Wanted: the piece between an electric motor and the foam nacelle on an aeroplane's wing. Cooling air for the speed controller in the nacelle must get in here too.

Datum: the motor's axis, x aft from the back of its cross-shaped plate, in mm.

- Motor plate: four M3 screws on a 44 circle, at 45 degrees to the upright; the shaft ends in the middle. The plate is solid out to 7 from the axis, but for a 9 hole round the shaft, which the motor's foot closes.
- Foam nacelle from x = 24.5 aft: 40 wide, from 26 below the axis to 25 above, corner radius 9. The foam can be shaped to enter the part by up to 12.
- Air and lead duct in the foam: 12 across, 11.5 above the axis.
- Three motor leads with plugs 4.6 across already fitted.
- Thrust 18 N forward, torque 0.56 N m, a warm motor, 5 g landings.
- The motor is changed in service.
- 4,000 a year.

The motor is warm and its screws must stay tight through several changes, so I mould the mount in glass-filled nylon with four heat-set M3 inserts. Their bosses are 7.6 mm across.

It is a cup, open to the rear, that grows from 39 mm square at the plate to the nacelle's 40 × 51 mm. That taper is also the mould's draft. Walls are 2 mm and the firewall 2.4 mm. The foam enters by 12 mm, and the glue there carries 18 N over some 2,000 mm², almost nothing.

A 14 mm hole in the firewall clears the shaft's end; the motor and its plate cover it, so it passes no air. Above it a 10 × 5 mm slot lets the leads through one at a time with their plugs on. A notch 9 mm wide in the upper front edge scoops in the cooling air, just above the duct; it opens forward, so the mould needs no slide.

The part in FreeCAD (millimetres):

```python
"""Motor mount. x runs aft and z up; the origin lies 29.5 aft of the back of the motor's plate and 2 above the motor's axis."""

import math
import FreeCAD as App
import Part
from FreeCAD import Vector

DRAFT = 1  # degrees, on plastics
MOTOR_X = -32
MOTOR_Z = -2
CROSS_THICK, CROSS_CIRCLE, INSERT_D, INSERT_LENGTH = 2.5, 44, 4, 6  # the motor's cross mount and its M3 inserts
MOUNT_X, MOUNT_FACE = MOTOR_X + CROSS_THICK, 39
MOUNT_ROWS = [(MOUNT_X, MOUNT_FACE, MOTOR_Z - MOUNT_FACE / 2, MOTOR_Z + MOUNT_FACE / 2, 4), (-5, 40, -28, 23, 9)]
MOUNT_WALL = 2
FIREWALL = 2.4
SCOOP = (9, 8)
LEAD_SLOT = (10, 5, 12)  # in the firewall, for the motor's leads with their plugs on: length, width, height over the axis
AFT = Vector(1, 0, 0)


def patch(x, y0, y1, z0, z1, radius=0):
    if not radius:
        return Part.makePolygon([Vector(x, y, z) for y, z in [(y0, z0), (y1, z0), (y1, z1), (y0, z1), (y0, z0)]])
    centres = [(y1 - radius, z1 - radius), (y0 + radius, z1 - radius), (y0 + radius, z0 + radius), (y1 - radius, z0 + radius)]
    arcs = []
    for i, (y, z) in enumerate(centres):
        angles = [math.radians(90 * i + turn) for turn in (0, 45, 90)]
        arcs.append([Vector(x, y + radius * math.cos(a), z + radius * math.sin(a)) for a in angles])
    edges = []
    for i, arc in enumerate(arcs):
        edges.append(Part.Arc(*arc).toShape())
        edges.append(Part.LineSegment(arc[2], arcs[(i + 1) % 4][0]).toShape())
    return Part.Wire(edges)


def symmetric(half):
    """The corners of a plan that is symmetric about y = 0, anticlockwise, from those of its right side."""
    return [(x, -y) for x, y in half] + half[::-1]


def nacelle_section(x, wide, bottom, top, radius, by=0):
    return patch(x, by - wide / 2, wide / 2 - by, bottom + by, top - by, radius - by)


def mount_row(x):
    share = (x - MOUNT_ROWS[0][0]) / (MOUNT_ROWS[1][0] - MOUNT_ROWS[0][0])
    return [a + (b - a) * share for a, b in zip(*MOUNT_ROWS)]


def cross_holes():
    half = CROSS_CIRCLE / math.sqrt(8)
    return symmetric([(-half, half), (half, half)])


def mount_scoop():
    """A notch in the mount's upper front edge lets in cooling air."""
    wide, long = SCOOP
    bottom, top = MOUNT_ROWS[0][3] - 3, 30
    grow = long * math.tan(math.radians(DRAFT))
    return Part.makeLoft([
        patch(MOUNT_X + long, -wide / 2, wide / 2, bottom, top),
        patch(MOUNT_X, -wide / 2 - grow, wide / 2 + grow, bottom - grow, top + grow),
    ], True)


def lead_slot():
    length, width, height = LEAD_SLOT
    r, z = width / 2, MOTOR_Z + height
    y = length / 2 - r
    a, b = Vector(MOUNT_X, -y, z - r), Vector(MOUNT_X, y, z - r)
    c, d = Vector(MOUNT_X, y, z + r), Vector(MOUNT_X, -y, z + r)
    wire = Part.Wire([
        Part.LineSegment(a, b).toShape(),
        Part.Arc(b, Vector(MOUNT_X, y + r, z), c).toShape(),
        Part.LineSegment(c, d).toShape(),
        Part.Arc(d, Vector(MOUNT_X, -y - r, z), a).toShape(),
    ])
    return Part.Face(wire).extrude(AFT * FIREWALL)


lip = MOUNT_ROWS[1][0]
mount = Part.makeLoft([nacelle_section(*row) for row in MOUNT_ROWS], True)
mount = mount.cut(Part.makeLoft([nacelle_section(*mount_row(x), MOUNT_WALL) for x in (MOUNT_X + FIREWALL, lip)], True))
for y, z in cross_holes():
    boss_r, boss_length = (INSERT_D + 3.6) / 2, INSERT_LENGTH + 1.5 - FIREWALL
    boss_end_r = boss_r - boss_length * math.tan(math.radians(DRAFT))
    mount = mount.fuse(Part.makeCone(boss_r, boss_end_r, boss_length, Vector(MOUNT_X + FIREWALL, y, MOTOR_Z + z), AFT))
    mount = mount.cut(Part.makeCylinder(INSERT_D / 2, INSERT_LENGTH + 1.5, Vector(MOUNT_X, y, MOTOR_Z + z), AFT))
mount = mount.cut(Part.makeCylinder(7, FIREWALL, Vector(MOUNT_X, 0, MOTOR_Z), AFT))  # for the shaft's end
mount = mount.cut(lead_slot())
mount = mount.cut(mount_scoop())

result = mount
Part.show(result)
```
